An indoor robot looks for stairs with small infrared distance sensors behind its plastic shell. This part holds one sensor and sets its aim.

- Shell: ABS, 3 mm thick and flat inside, with a 12 mm window. Nothing may show outside, and no screw may pass through the shell.
- Beam: through the window's centre, leaning 11 degrees from the shell's normal, within 1.5 degrees.
- Sensor: 5 g, front face 18 × 14 mm about the beam. An ear 2 mm thick and 10 mm wide, flush with that face, has its screw hole 16 mm from the beam, on the side to which the beam leans, and ends 21 mm from it. The screw is a 2.9 × 9.5 mm tapping screw.
- The sensor must be replaceable from inside.
- Indoors, dry; slow driving over sills.
- Four per robot, 400 a year.

Since no screw may pass through the shell, the wedge is glued to its inside and the sensor is screwed to the wedge. I print it in ABS, which bonds well to the ABS shell, with the bonding face on the bed. That face comes out flat, and the aim is built into the opposite one, so there is nothing to adjust on the sensor. Only the wedge's place and turn on the shell are set by hand: it is glued with its bore clear of the window's rim and along a pencilled line, with its thick end on the side to which the beam must lean, since 5 degrees of turn already put the beam 1 degree off.

The block is 31 × 16 mm. Its sensor face leans 11 degrees, so the thickness grows from 3.7 mm at one end to 9.7 mm at the other. I put the thick end under the ear: after the 2 mm ear the screw needs 7.5 mm of plastic, and it has 8.9 mm there, so its tip stays clear of the shell. The pilot hole is 2.3 mm. A 10 mm bore along the beam lets the light through and stays inside the 12 mm window.

The part in build123d (millimetres):

```python
"""Sensor wedge. The origin is the window's centre on the shell's outside, with z outward; the bonding face is on top here, and is turned down for printing."""

from build123d import *

SHELL, BOND = 3, 0.18  # wall, and the glue line at a formed shell
PILOT = 2.3
DROP_SPLAY, DROP_SUNK, DROP_SCREW, DROP_WINDOW = 11, 9, 16, 12


def point(place, *xyz):
    return (place * Pos(*xyz)).position


def way(place, *xyz):
    return (point(place, *xyz) - place.position).normalized()


def rod(d, start, along, length):
    return Solid.make_cylinder(d / 2, length, Plane(origin=start, z_dir=along))


def bores(d, spots, z0, z1, place=Location()):
    """Round tools along the z of place, one at each spot."""
    return [rod(d, point(place, x, y, z0), way(place, 0, 0, z1 - z0), abs(z1 - z0)) for x, y in spots]


def outline(points, plane=Plane.XY):
    """A face through points (x, y), or (x, y, radius) at a rounded corner."""
    with BuildSketch(mode=Mode.PRIVATE) as sketch:
        Polygon(*[p[:2] for p in points], align=None)
        for p in points:
            if len(p) == 3:
                fillet(sketch.vertices().sort_by_distance((*p[:2], 0))[0], p[2])
    face = sketch.sketch.face()
    return plane.location * (face if face.normal_at().Z > 0 else -face)


def prism(points, plane, z0, z1):
    return Solid.extrude(outline(points, plane.offset(z0)), plane.z_dir * (z1 - z0))


def slab(x0, x1, y0, y1, radius, z0, z1, plane=Plane.XY):
    return prism([(x0, y0, radius), (x1, y0, radius), (x1, y1, radius), (x0, y1, radius)], plane, z0, z1)


ONE = [(0, 0)]
DROP_SEAT = Rot(0, DROP_SPLAY, 0) * Pos(0, 0, -DROP_SUNK) * Rot(180, 0, 0)

# Bonded behind a window, it aims a drop sensor at the floor outside the wheels' track
with BuildPart() as wedge:
    add(slab(-10, DROP_SCREW + 5, -8, 8, 2, -2 * DROP_SUNK, 0).moved(DROP_SEAT))
    split(bisect_by=Plane.XY.offset(-SHELL - BOND), keep=Keep.BOTTOM)
    add(bores(DROP_WINDOW - 2, ONE, -2 * DROP_SUNK, 0, DROP_SEAT) + bores(PILOT, [(DROP_SCREW, 0)], -2 * DROP_SUNK, 0, DROP_SEAT), mode=Mode.SUBTRACT)

result = wedge.part
```
